- Drives the tilt of a nozzle head and must hold it without a brake. Datum: middle of the worm wheel, along the worm's axis.
- Worm wheel: bronze, module 1.25, 32 teeth, 10 mm wide, centre distance 27.5 mm.
- Gearmotor: 54 rpm, 2.4 N m, 4 mm shaft reaching from -40 to -27; the head should tilt at about 10 degrees a second.
- Ball bearings 10 x 19 x 5 at 12.5 to 17.5 on both sides.
- Thrust bearings 8 x 16 x 5 at 18 to 23 on both sides.
- On the motor side it passes a bracket with an 8.6 mm bore.
- It is fitted from the end away from the motor, through a 19 mm bore, with the wheel in place.
- Peak wheel torque 26 N m, which is 1.3 kN along the worm.
- 10 a year.

54 rpm over 32 teeth gives 10 degrees a second with a single start, so one start it is. On a 15 mm pitch diameter its lead of 3.93 mm makes an angle of 4.8 degrees, shallow enough to hold without a brake.

The thread is 22 mm long and 17.5 mm across, so it can be screwed past the wheel through the 19 mm bore. Its core is 11.9 mm.

Steps to 10 and 8 mm carry the ball and thrust bearings on both sides, so thrust is taken in either direction. The motor end runs on at 8 mm to -38. It has a 4 mm bore, 11.5 mm deep, for the shaft, and a cross hole for a set screw. At 2.4 N m that hollow end sees about 26 MPa in shear, away from the cross hole.

Stainless 420 is turned, its thread hardened to outlast the bronze wheel, and the running faces ground.

CAD program (CadQuery, mm):

```python
"""Worm."""

import math
import cadquery as cq

POINT = 1 / math.tan(math.radians(59))  # a drill's cone, per mm of radius
LEAD_IN = 0.4
BONDED = 0.02  # play of a seat that takes retaining compound
WORM_MODULE = 1.25
WORM_D = 15
WORM_L = 22
WORM_LEAD = math.pi * WORM_MODULE
WORM_BEARING, WORM_SHOULDER, WORM_THRUST, WORM_THRUST_X = (10, 19, 5), 12.5, (8, 16, 5), 18  # two 6800 slide on the worm; two F8-16M of 4.9 kN take its 1.3 kN of thrust
WORM_NOSE, WORM_SET_X, WORM_BORE, WORM_TAIL = -38, -34.5, (4, 11.5), 22.6


def turned(profile):
    """A profile of (radius, z), revolved about Z."""
    return cq.Workplane("XZ").polyline(profile).close().revolve(360, (0, 0, 0), (0, 1, 0))


def dowelled(z, d, depth, tight=0):
    """The tool for a dowel's hole that goes up from z."""
    r, drill = (d - tight) / 2, (d - 0.2) / 2
    return turned([
        (0, z), (r + LEAD_IN, z), (r, z + LEAD_IN), (r, z + depth), (drill, z + depth),
        (drill, z + depth + 0.7), (0, z + depth + 0.7 + drill * POINT),
    ])


WORM_PHASE = -WORM_LEAD / 2  # a groove lies under the wheel's lowest tooth
WORM_GAP = (0.83, 2.81)  # width at the root and depth of the thread's groove


def worm_blank():
    journal, end, collar, top = WORM_BEARING[0] / 2 - 0.005, WORM_THRUST[0] / 2 - 0.005, 5.7, WORM_D / 2 + WORM_MODULE
    half = [(top, WORM_L / 2), (collar, WORM_L / 2), (collar, WORM_SHOULDER), (journal, WORM_SHOULDER), (journal, WORM_THRUST_X - 0.2), (journal - 0.2, WORM_THRUST_X), (end, WORM_THRUST_X)]
    blank = turned([(0, WORM_NOSE), (end - LEAD_IN, WORM_NOSE), (end, WORM_NOSE + LEAD_IN), *[(r, -z) for r, z in half[::-1]], *half,
                    (end, WORM_TAIL - LEAD_IN), (end - LEAD_IN, WORM_TAIL), (0, WORM_TAIL)])
    return blank.cut(dowelled(WORM_NOSE, *WORM_BORE, -BONDED))


top, (width, depth) = WORM_D / 2 + WORM_MODULE, WORM_GAP
mouth = width / 2 + (depth + 0.2) * math.tan(math.radians(20))
turn = (
    cq.Workplane("XZ")
    .polyline([(top - depth, -width / 2), (top + 0.2, -mouth), (top + 0.2, mouth), (top - depth, width / 2)])
    .close()
    .sweep(cq.Wire.makeHelix(WORM_LEAD, WORM_LEAD, WORM_D / 2), isFrenet=True)
)

worm = worm_blank()
for k in range(-4, 4):
    worm = worm.cut(turn.translate((0, 0, k * WORM_LEAD + WORM_PHASE)))

set_screw = cq.Workplane("YZ", origin=(0, 0, WORM_SET_X)).circle(3 / 2).extrude(WORM_THRUST[0] / 2)
result = worm.cut(set_screw)
```
